This bracket joins a mower's front suspension and bumper to its chassis. Measure x from the centreline, y rearward from the front axle and z from the ground. Behind it stands the chassis wall, at y 8.5 and leaning by 1 degree, with four M5 bolts at x ±58, z 77 and 106. A 12 mm cross shaft passes through at y −104, z 70, and the two wheel arms on it run against the bracket's sides at x ±73.5. In front, at y −137, it takes the bumper's plate, 169 × 69 mm about z 87, with screws at x ±79, z 60 and 113. Each arm bends the shaft with up to 20 N m. Its rubber stop, 16 mm across, reaches into the bracket's side near y −59, z 86 and presses with 130 N; an M8 switch faces it from within. The stop swings through 9 mm, mostly up and down. The leads of these switches, and of two more in the bumper's plate, leave upward at x ±30, y −15. Wet, muddy and cold; 20,000 a year.

The loads enter at the sides and front and leave through the back, so I make an open box: stiff in twist, and one straight pull for the mould. It is injection moulded in PP-GF30, which takes up hardly any water.

The box is 144 × 64 mm at the back and widens forward by 0.6 degrees a side for draft, which keeps it just inside the arms at the shaft. The sides, floor and roof are 3 mm thick. The back is cut to the chassis wall's 1-degree lean, so the bolts pull it flat; it is 3 mm thick at the top and 4 mm at the foot.

Two upright ribs at x ±45 run from the back to y −122. They give the shaft two more supports between the sides, and a place for the switches. They are only 1.6 mm thick at their front edge, so the shaft's bearing there needs a drop test. A wheel that is knocked rearward pushes the shaft forward there. 20 N m over the 27 mm between side and rib is up to 750 N. Ribs that ended at y −112 would leave only 2 mm in front of the shaft's hole, and on two shear planes of 2 × 1.6 mm that is about 115 MPa, where the plastic bears about 40. So they run on and leave 12 mm, which brings this under 20 MPa.

A 3 mm flange takes the bumper's plate, with four screw bosses behind it, outside the box. The holes for shaft, stops and switches lie across the pull and are drilled afterwards. Those for the stops are 25 mm wide, for 16 mm of rubber and 9 mm of swing, about y −58.7, z 85.2. Two of 14 mm in the roof, at x ±30, y −15, let the leads out.

With the plate on and no drain, water that comes in by the stops' holes would stand 16 mm deep and freeze. The floor falls forward, so an 8 mm hole in it at x 0, y −125 is drilled with the others. The ribs end 15 mm short of the plate, and the water at the sides reaches the drain through that gap.

The model, in FreeCAD:

```python
"""Nose frame."""

import math
import FreeCAD as App
import Part
from FreeCAD import Vector


def tan(degrees):
    return math.tan(math.radians(degrees))


def both(half):
    """A symmetric outline from its right half."""
    return [*half, *((-p[0], *p[1:]) for p in half[::-1])]


WALL = 3
CORNER_R = WALL / 2
PILOT = 3.35
PIVOT = (-104, 70)
FLOOR_Z = 174
WELL = (156, 78)
WELL_Y = 46
NOSE, NOSE_Z, NOSE_Y, NOSE_RIB_X, NOSE_FLANGE = (144, 64), 87, -137, 45, (169, 69)
NOSE_SCREWS = both([(79, 60), (79, 113)])
NOSE_BOLTS = both([(58, 77), (58, 106)])


# drawn as seen from the nose: x, height, and forward
def outline(w, h, r, x, inset, forward):
    """A rectangle around (x, NOSE_Z) with round corners of radius r, drawn in by inset."""
    w, h = w / 2 - inset, h / 2 - inset
    if r:
        r -= inset
        k = r * (1 - math.sqrt(0.5))
        points = [
            (w - r, -h), (w - k, k - h), (w, r - h),
            (w, h - r), (w - k, h - k), (w - r, h),
            (r - w, h), (k - w, h - k), (-w, h - r),
            (-w, r - h), (k - w, k - h), (r - w, -h),
        ]
    else:
        points = [(w, -h), (w, h), (-w, h), (-w, -h)]
    points = [Vector(x + px, -forward, NOSE_Z + pz) for px, pz in points]
    if not r:
        return Part.makePolygon(points + points[:1])
    edges = []
    for i in range(0, 12, 3):
        start, middle, end = points[i:i + 3]
        edges.append(Part.Arc(start, middle, end).toShape())
        edges.append(Part.LineSegment(end, points[(i + 3) % 12]).toShape())
    return Part.Wire(edges)


def prism(w, h, r, root, tip, inset=0, draft=1, x=0):
    """An outline raised from root to tip; it narrows toward the tip by the draft."""
    far_inset = inset + abs(tip - root) * tan(draft)
    return Part.makeLoft([outline(w, h, r, x, inset, root), outline(w, h, r, x, far_inset, tip)], True, True)


def post(x, z, d, root, tip, draft=0.7):
    """A round boss or bore of diameter d at its tip, wider toward its root by the draft."""
    base, axis, high = Vector(x, -root, z), Vector(0, root - tip, 0), abs(tip - root)
    if draft:
        return Part.makeCone(d / 2 + high * tan(draft), d / 2, high, base, axis)
    return Part.makeCylinder(d / 2, high, base, axis)


def hole(x, z, d, start, end):
    return post(x, z, d, start, end, 0)


def pilot(x, z, d, mouth, end):
    """The drafted hole for a thread-forming screw, of diameter d at its mouth."""
    return post(x, z, d - 2 * abs(end - mouth) * tan(0.7), mouth, end, 0.7)


def beyond(plane):
    """All that lies on the upper side of a plane."""
    return Part.makeBox(1600, 1600, 800, Vector(-800, -800, 0)).transformed(plane.toMatrix())


def inside_corners(part):
    """The long edges in which two faces meet in a sharp inside corner."""
    places = (
        [NOSE_Y + WALL, NOSE_Y + WALL],  # the box's outside and the flange
        [5, 5],  # around the floor
        [PIVOT[0] - 18, 5],  # the ribs' ends
    )
    return [
        e for e in part.Edges
        if sorted(round(v.Y) for v in e.Vertexes) in places
        and all(abs(v.X) < NOSE[0] / 2 + 3 for v in e.Vertexes)
    ]


WELL_FRONT = App.Placement(Vector(0, WELL_Y - WELL[1] / 2, FLOOR_Z), App.Rotation(Vector(1, 0, 0), -89))  # the chassis wall's front face; its normal points rearward


def make_nose_frame():
    """An open box that is bolted to the chassis wall; it carries the arms' shaft and the bumper's plate."""
    front = -NOSE_Y
    box = prism(*NOSE, 6, -12, front, 0, -0.6)
    flange = prism(*NOSE_FLANGE, 5, front, front - WALL)
    frame = flange.fuse(box).removeSplitter()
    frame = frame.cut(beyond(WELL_FRONT))
    frame = frame.cut(prism(*NOSE, 6, -5, front + 1, WALL - 0.1, -0.6)).removeSplitter()
    ribs = [prism(1.6, 61, 0, 18 - PIVOT[0], -6, 0, -0.5, s * NOSE_RIB_X) for s in (-1, 1)]  # 12 stay in front of the shaft's hole
    frame = frame.fuse(ribs).removeSplitter()
    frame = frame.makeFillet(CORNER_R, inside_corners(frame))
    frame = frame.fuse([post(x, z, 8.6, front - 1, front - 13) for x, z in NOSE_SCREWS]).removeSplitter()
    frame = frame.cut([pilot(x, z, PILOT, front, front - 11) for x, z in NOSE_SCREWS] + [hole(x, z, 5.5, -12, 0) for x, z in NOSE_BOLTS])
    frame = frame.cut(Part.makeCylinder(4, 10, Vector(0, -125, 50)))  # the drain; it is drilled after moulding, like the holes for shaft, stops, switches and leads, which aren't shown here
    return frame.removeSplitter()


result = make_nose_frame()
Part.show(result)
```
